This wall closes the near end of a robot gripper's box and carries its air cylinders. Datum: middle of the bottom edge, seen from outside, x right, y up, in mm.

- Side walls at x ±203: M8 screws at y 19, 51, 85, 195, 230, 265; 6 mm dowel at y 68.
- Top plate at y 274: M8 at x 0, ±25, ±50; dowel at x 12.5.
- Beam below, pulling 400 N or tilting with 60 N m: M8 at x ±40, ±120, ±160; dowels at ±70.
- Side cylinders, one on each face: M5 at x ±48, ±128, y 125, 155.
- Lift: M5 at x 130, 160, y 226, 266.
- Rails: M3 every 25 from x −190.5 to −65.5, y 207, 247.
- Shift cylinder: M6 at x −16, 93, y 236, 258.
- Input block: M5 at x ±83, y 41.
- At x 0 a 12 mm rod rises 6 from below; beside it, at x ±13, 25 mm long screws must lift out.
- Tubes and cables pass through.
- Two a year.

The wall is a meeting place for hole patterns, so a flat plate of 406 × 274 × 12 mm does the job. It is milled from 6061-T6, which needs no tooling for two a year.

The thickness comes from the edges: an M8 thread in a 12 mm edge keeps 2 mm of metal each side. Threads are 15 mm deep at the sides and 19 mm at top and bottom. Six M8 clamp the beam with about 60 kN on an edge 10.4 mm wide, so the joint opens only above 60 × 10.4 / 6 = 104 N m.

The M5 threads go right through, so a side cylinder can bolt to either face from the same pattern. Another pair stands at x ±168.

A notch 46 wide and 40 high at the bottom clears the guide rod and lets the 25 mm screws out. Two windows of 50 × 38 and two slots of 36 × 22 pass the lines between the cylinder patterns.

The part in CadQuery (millimetres):

```python
"""End wall."""

import cadquery as cq

PITCH = {3: 0.5, 4: 0.7, 5: 0.8, 6: 1.0, 8: 1.25}
CORE = {3: 2.5, 4: 3.3, 5: 4.2, 6: 5.0, 8: 6.8}
EDGE = 0.8  # chamfer round every plate
LEAD_IN = 0.4  # chamfer of reamed holes
REAM_STOCK, PIN_ROOM = 0.2, 1
DOWEL, DOWEL_DEEP = 6, 12  # frame dowels
PRESS = -0.02
WALL = 12
BOX_X = 215
IN_X = BOX_X - WALL
DECK, WALL_H = 190, 274  # top of the beams; height of the walls
CORNER_SCREWS = [19, 51, 85, 195, 230, 265]  # above the deck
CORNER_DOWEL = 68
WINDOW_X, WINDOW_UP, WINDOW_W, WINDOW_H, WINDOW_R = 152, 52, 50, 38, 6
SLOT_XS, SLOT_UP, SLOT_W, SLOT_H = [1, 86], 205, 36, 22
ROD_NOTCH = (46, 40)  # behind the I/O block: room for the centre foot's guide rod, and to turn and lift out its two inner screws
SHORT_TAP, LONG_TAP = 15, 19  # depth of M8 threads in the edges
SPINE_SCREWS = [-50, -25, 0, 25, 50]
SPINE_DOWEL_X = 12.5
BEAM_SCREWS = [-160, -120, -40, 40, 120, 160]
BEAM_DOWELS = [-70, 70]
MOUNT_X = 15
SHORT = dict(length=91, gap=1, stroke=50, tail=24, bore_at=15, mounts=(26, 66), ports=(11, 79), port_x=-14)
LONG = dict(length=220, gap=2, stroke=125, tail=55, bore_at=36, mounts=(74, 154), ports=(6, 214), port_x=-28)
LIFT_X, LIFT_Z = {"left": -112, "right": 145}, 390
SIDE_Z, SIDE_REAR, SIDE_SPARE = 330, 26, 40
RAIL_L = 150
RAIL_PITCH = 25
RAIL_ZS = [397, 437]
RAIL_X = RAIL_L / 2 - IN_X
RAIL_SCREWS = [(k - 2.5) * RAIL_PITCH for k in range(6)]
SHIFT_Z = 437
SHIFT_STROKE = 40
COMPACT_L = 37 + SHIFT_STROKE
ANGLE_HOLE = 16
ANGLE_SCREWS = 11
IO_Z = 239
IO_SCREW_X = 83
IO_SCREW_UP = -8

LIFT_MOUNTS = [(x, LIFT_Z + z) for x in (-MOUNT_X, MOUNT_X) for z in SHORT["mounts"]]
SIDE_MOUNTS = [z - SIDE_REAR for z in LONG["mounts"]]
END_M5 = ([(s * x, SIDE_Z - DECK + z) for s in (-1, 1) for x in (*SIDE_MOUNTS, SIDE_MOUNTS[1] + SIDE_SPARE) for z in (-MOUNT_X, MOUNT_X)]
          + [(LIFT_X["right"] + x, z - DECK) for x, z in LIFT_MOUNTS]
          + [(x, IO_Z + IO_SCREW_UP - DECK) for x in (-IO_SCREW_X, IO_SCREW_X)])
END_M6 = [(x, SHIFT_Z - DECK + z) for x in (-ANGLE_HOLE, COMPACT_L + ANGLE_HOLE) for z in (-ANGLE_SCREWS, ANGLE_SCREWS)]
END_M3 = [(RAIL_X + x, z - DECK) for z in RAIL_ZS for x in RAIL_SCREWS]
END_SIDE_TAPS = [((s * IN_X, y, WALL / 2), (s, 0, 0)) for s in (-1, 1) for y in CORNER_SCREWS]
END_LONG_TAPS = [((x, WALL_H, WALL / 2), (0, 1, 0)) for x in SPINE_SCREWS] + [((x, 0, WALL / 2), (0, -1, 0)) for x in BEAM_SCREWS]
END_DOWELS = ([((s * IN_X, CORNER_DOWEL, WALL / 2), (s, 0, 0)) for s in (-1, 1)] + [((SPINE_DOWEL_X, WALL_H, WALL / 2), (0, 1, 0))]
              + [((x, 0, WALL / 2), (0, -1, 0)) for x in BEAM_DOWELS])


def opening(points, w, h):
    """Cutter for rounded openings through the wall."""
    return cq.Workplane("XY").pushPoints(points).rect(w, h).extrude(WALL).edges("|Z").fillet(WINDOW_R)


def bore(part, mouths, d, depth):
    tools = [cq.Solid.makeCylinder(d / 2, depth, cq.Vector(*p), cq.Vector(*z) * -1) for p, z in mouths]
    return part.cut(cq.Workplane(obj=cq.Compound.makeCompound(tools)))


def through(part, points, d):
    return part.cut(cq.Workplane("XY").pushPoints(points).circle(d / 2).extrude(WALL))


def drill_depth(size, thread):
    return thread + 3 * PITCH[size]


def tapped(part, mouths, size, thread):
    part = bore(part, mouths, size, thread)
    return bore(part, mouths, CORE[size], drill_depth(size, thread))


def lead_in(part, mouths, d):
    tools = [cq.Solid.makeCone(d / 2 + LEAD_IN, d / 2, LEAD_IN, cq.Vector(*p), cq.Vector(*z) * -1) for p, z in mouths]
    return part.cut(cq.Workplane(obj=cq.Compound.makeCompound(tools)))


def blind_reamed(part, mouths, d, depth):
    part = bore(part, mouths, d, depth + PIN_ROOM)
    part = bore(part, mouths, round(d - REAM_STOCK, 1), depth + PIN_ROOM + 0.5)
    return lead_in(part, mouths, d)


wall = (
    cq.Workplane("XY")
    .box(2 * IN_X, WALL_H, WALL, centered=(True, False, False))
    .cut(opening([(0, 0)], ROD_NOTCH[0], 2 * ROD_NOTCH[1]))
    .cut(opening([(-WINDOW_X, WINDOW_UP), (WINDOW_X, WINDOW_UP)], WINDOW_W, WINDOW_H))
    .cut(opening([(x, SLOT_UP) for x in SLOT_XS], SLOT_W, SLOT_H))
    .faces("|Z").edges().chamfer(EDGE)
)
wall = through(wall, END_M6, 6)
wall = through(wall, END_M5, 5)
wall = through(wall, END_M3, 3)
wall = tapped(wall, END_SIDE_TAPS, 8, SHORT_TAP)
wall = tapped(wall, END_LONG_TAPS, 8, LONG_TAP)
wall = blind_reamed(wall, END_DOWELS, DOWEL + PRESS, DOWEL_DEEP)

result = wall
```
